The elbow motor of a robot arm slides to tension its belt, then is clamped to a cast aluminium wall. Something must take the screws' load on the wall's far side. From the motor's axis:

- motor face 40 mm square, four M3 threads 8 mm deep on a 46 mm circle;
- wall 7 mm thick, with slots 3.4 mm wide for the screws and an opening 30.2 mm wide for the motor's spigot, letting the motor move 1.5 mm either way;
- an 8 mm shaft passes through;
- a 12 mm cam pushes the plate along the slide, touching it 20 mm from the axis at mid-travel;
- M3 screw heads are 5.5 mm across;
- 200 a year.

Without a plate, a 5.5 mm head over a 3.4 mm slot bears on about 1 mm of soft casting at each side and would dig in. A steel plate under all four heads spreads the load and slides with the motor.

Everything is flat, so it is laser cut from 2 mm DC01 and zinc plated. With M3 x 16 screws, 2 mm of plate and 7 mm of wall leave 7 mm of thread in the motor's 8 mm.

The outline is 40 mm square with 4 mm corners, which puts a straight edge where the cam pushes. The screw holes are round, 3.4 mm, so the plate carries the motor along with it. The 26 mm middle hole is smaller than the wall's opening and clears the shaft easily.

The part in FreeCAD (millimetres):

```python
"""J3 clamp plate."""

import math
import FreeCAD as App
import Part
from FreeCAD import Vector


def polar(r, angle):
    return r * math.cos(math.radians(angle)), r * math.sin(math.radians(angle))


def ring(pattern):
    """The spots of (circle, number, ...); they straddle the x axis."""
    circle, count = pattern[:2]
    return [polar(circle / 2, 180 / count + 360 * k / count) for k in range(count)]


CLEAR = {2: 2.4, 2.5: 2.9, 3: 3.4, 4: 4.5, 5: 5.5}


class Servo:
    """A housed AC servo with brake and encoder. Its face lies on z = 0 and the shaft looks up."""

    def __init__(self, square, pilot, fixing):
        self.square = square
        self.pilot = pilot  # diameter, height
        self.fixing = fixing  # circle, number, thread


SERVO_100 = Servo(40, (30, 2.5), (46, 4, 3))
SHEET = 2
servo = SERVO_100

plate = Part.makeBox(servo.square, servo.square, SHEET, Vector(-servo.square / 2, -servo.square / 2, 0))
corners = [e for e in plate.Edges if e.BoundBox.ZLength > SHEET / 2]
plate = plate.makeFillet(4, corners)

holes = [Part.makeCylinder(servo.pilot[0] / 2 - 2, SHEET + 2, Vector(0, 0, -1))]
for x, y in ring(servo.fixing):
    holes.append(Part.makeCylinder(CLEAR[servo.fixing[2]] / 2, SHEET + 2, Vector(x, y, -1)))
plate = plate.cut(holes)

result = plate
Part.show(result)
```
